A hand-operated lock keeps the hinged cover of a fuse switch shut if someone pulls its grip by accident. It rides in the cover's crossbar and engages the fixed hood behind. Positions are across and up from the fuses' middle, and out from the mounting plate.

- Crossbar: front wall 121.5 to 124 mm out, with a finger slot from 39.5 to 53.5 mm across and 79.5 to 85.5 mm up. Behind it is a space 3.2 mm deep, from 76.5 to 90.7 mm up. Only the rim of the leaf spring's pocket bounds it at the back, from 22.5 to 53.5 mm across and 77.7 to 85.3 mm up.
- Hood: a plate 85.5 to 88 mm out. Its keyhole is 22.9 to 30.1 mm across and 81.9 to 93.4 mm up. A slot 85.2 to 90.1 mm up leads on to 36.1 mm across. Behind the plate is a pocket 6.5 mm deep, 22.9 to 42.1 mm across and 81.7 to 93.8 mm up.
- Travel: 6 mm sideways.
- Leaf spring: 4 mm wide, with its crest at 38 mm across and 81.5 mm up, behind the lock. It must hold both end positions.
- Load: 500 N outward, from a 400 N pull on the grip.
- Quantity: 20,000 a year.

The lock must reach from the crossbar to a plate more than 30 mm behind it, and let go after 6 mm of travel. I use a T-head on a stem. The head enters the keyhole as the cover shuts, then slides behind the narrow slot.

The head is 10.1 mm high and the slot 4.9 mm, so it catches about 2.5 mm above and below. It lies 1.5 mm behind the plate, so it slides across without rubbing. The stem tapers to about 15 mm² at the head, where 500 N gives 500 / 15 = 33 MPa in tension. PA6-GF30 carries that. The head and plate also bend, so the lock needs a test. The lock's own 3 mm plate is stressed more than the stem: the pocket's rim holds it only up to 85.3 mm, while the stem pulls at 87.75 mm. That bends it with 500 × 2.45 = 1,225 N·mm. Spread over about 11 mm of plate, this gives 1,225 / (11 × 3² / 6) = 74 MPa, which leaves moist PA6-GF30 little in hand. Test moist parts at the full 500 N.

A plate 3 mm thick guides the lock in the 3.2 mm space. Its knob is 8 mm long in the 14 mm finger slot, which sets the 6 mm travel. A small rib stands 1 mm proud of the crossbar for the fingertip.

A ridge 0.6 mm high on the back passes the spring's crest halfway, so the spring holds the lock at either end. All this is one moulding, with a slide round the stem.

The part in FreeCAD (millimetres):

```python
"""Slider. Its T-head slides under the upper hood's keyhole and locks the cover shut."""

import math

import FreeCAD as App
import Part
from FreeCAD import Vector

WALL = 2.5
DRAFT = 0.5
LEDGE = 85.5
BAR_Y = (74, 92.5)
BAR_Z = 124
LOCK_X, LOCK_Y, LOCK_TRAVEL = (39.5, 53.5), (79.5, 85.5), 6
STEM_X, STEM_Y, SLIDER_X, SLIDER_Z = (23.5, 29.5), (86, 89.5), (19, 57), (118.5, BAR_Z - WALL)
TEE_Y = (82.7, 92.8)
TEE_Z = (LEDGE - 1.5, LEDGE - 5.5)
LEAF_W = 4
LEAF_AT = (38, 81.5)
CLICK = 0.6


def about(half, middle=0):
    return middle - half, middle + half


def patch(xs, ys, r=0):
    """A rectangle, with rounded corners if r is given."""
    (x0, x1), (y0, y1) = xs, ys
    if not r:
        return Part.makePolygon([Vector(x0, y0), Vector(x1, y0), Vector(x1, y1), Vector(x0, y1), Vector(x0, y0)])
    up = Vector(0, 0, 1)
    return Part.Wire([
        Part.makeCircle(r, Vector(x1 - r, y1 - r), up, 0, 90),
        Part.makeLine(Vector(x1 - r, y1), Vector(x0 + r, y1)),
        Part.makeCircle(r, Vector(x0 + r, y1 - r), up, 90, 180),
        Part.makeLine(Vector(x0, y1 - r), Vector(x0, y0 + r)),
        Part.makeCircle(r, Vector(x0 + r, y0 + r), up, 180, 270),
        Part.makeLine(Vector(x0 + r, y0), Vector(x1 - r, y0)),
        Part.makeCircle(r, Vector(x1 - r, y0 + r), up, 270, 360),
        Part.makeLine(Vector(x1, y0 + r), Vector(x1, y1 - r)),
    ])


def draw_out(outline, zs, draft=DRAFT):
    """Draws an outline from one level to another; it narrows on the way by the draft."""
    inset = abs(zs[1] - zs[0]) * math.tan(math.radians(draft))
    start = outline(0).translated(Vector(0, 0, zs[0]))
    end = outline(inset).translated(Vector(0, 0, zs[1]))
    return Part.makeLoft([start, end], True, True)


def block(xs, ys, zs, r=0, draft=DRAFT):
    def outline(inset):
        return patch((xs[0] + inset, xs[1] - inset), (ys[0] + inset, ys[1] - inset), r - inset if r else 0)

    return draw_out(outline, zs, draft)


def stem(inset):
    """The stem's trapezoid, wide at the high x side, with all its sides moved in by the inset."""
    angle = math.radians(89)
    x0, x1 = STEM_X[0] + inset, STEM_X[1] - inset
    in0, in1 = [inset / math.sin(angle) + (STEM_X[1] - x) / math.tan(angle) for x in (x0, x1)]
    points = [
        Vector(x0, STEM_Y[0] + in0),
        Vector(x1, STEM_Y[0] + in1),
        Vector(x1, STEM_Y[1] - in1),
        Vector(x0, STEM_Y[1] - in0),
    ]
    return Part.makePolygon(points + points[:1])


slider = block(SLIDER_X, (BAR_Y[0] + WALL + 0.2, STEM_Y[1] + 0.9), SLIDER_Z)
knob = (LOCK_X[0], LOCK_X[1] - LOCK_TRAVEL)
ridge = about(0.9, LEAF_AT[0] - LOCK_TRAVEL / 2)  # clicks over the spring's crest
slider = slider.multiFuse([
    block(knob, (LOCK_Y[0] + 0.2, LOCK_Y[1] - 0.2), (SLIDER_Z[1], BAR_Z - 1), r=1),
    block((knob[1] - 3, knob[1] - 1), (LOCK_Y[0] + 0.5, LOCK_Y[1] - 0.5), (BAR_Z - 1, BAR_Z + 1)),
    draw_out(stem, (SLIDER_Z[0], TEE_Z[0])),  # stem and head
    block((STEM_X[0], STEM_X[1] - 0.35), TEE_Y, TEE_Z),
    block(ridge, about(LEAF_W / 2, LEAF_AT[1]), (SLIDER_Z[0], SLIDER_Z[0] - CLICK), draft=50),
])

result = slider.removeSplitter()
Part.show(result)
```
